- Job: seal the lid of a boat's battery hatch against rain and spray, and be opened daily by hand.
- It lies on a flat ledge round the opening. Half outline, in mm from the middle of the aft edge: (0, 79), (252, 79), (278, 70), (323, 70), (355, 34), mirrored about the centreline, corners 22 mm in radius. The ledge is at least 9.0 mm wide; it is narrowest beside the aft corners.
- Solid posts 13 mm across pass the ledge at (28, ±97) and (284, ±86). They stop the lid 3.8 mm above it.
- Between posts the lid may bow up another 1 mm.
- Four hand knobs close the lid, so the seal must be soft.
- -10 to 50 °C, sunlight at the edge. 150 a year.

Since posts fix the gap at 3.8 mm, only the free thickness sets the squeeze. At 6 mm the foam is pressed by 2.2/6 = 37 %. Where the lid bows by 1 mm, 1.2/6 = 20 % remains, so contact is kept all round.

I choose soft closed-cell EPDM: it takes up no water, ages well outdoors and needs only about 25 kPa at 25 % squeeze. In proportion, 37 % takes 37 kPa; on roughly 8,800 mm² that is about 320 N, or 80 N a knob. Solid rubber could not be squeezed that far by hand.

The ring is 9 mm wide and follows the opening's edge. The ledge sets that width: beside the aft corners it is no wider than the ring, so the ring must be laid true to the opening's edge. The front posts' sides stand 9.5 mm from the opening, so 0.5 mm remains there.

It is laser-cut from sheet in one piece. A joined strip would have a butt joint that could leak.

CAD program (CadQuery, mm):

```python
"""Hatch gasket. x runs forward; the middle of the opening's aft edge is at x = 188, y = 0."""

import cadquery as cq

GASKET_T = 6
GASKET_W = 9
OPENING = [(188, 79), (440, 79), (466, 70), (511, 70), (543, 34)]  # the battery lifts straight out
OPENING_R = 22


def opening():
    """The hatch opening, in plan."""
    outline = cq.Wire.makePolygon(
        [(x, -y, 0) for x, y in OPENING] + [(x, y, 0) for x, y in OPENING[::-1]],
        close=True,
    )
    outline = outline.fillet2D(OPENING_R, outline.Vertices())
    return cq.Workplane("XY").newObject([outline]).toPending()


gasket = (
    opening()
    .offset2D(GASKET_W)
    .extrude(GASKET_T)
    .cut(opening().extrude(GASKET_T))
)

result = gasket
```
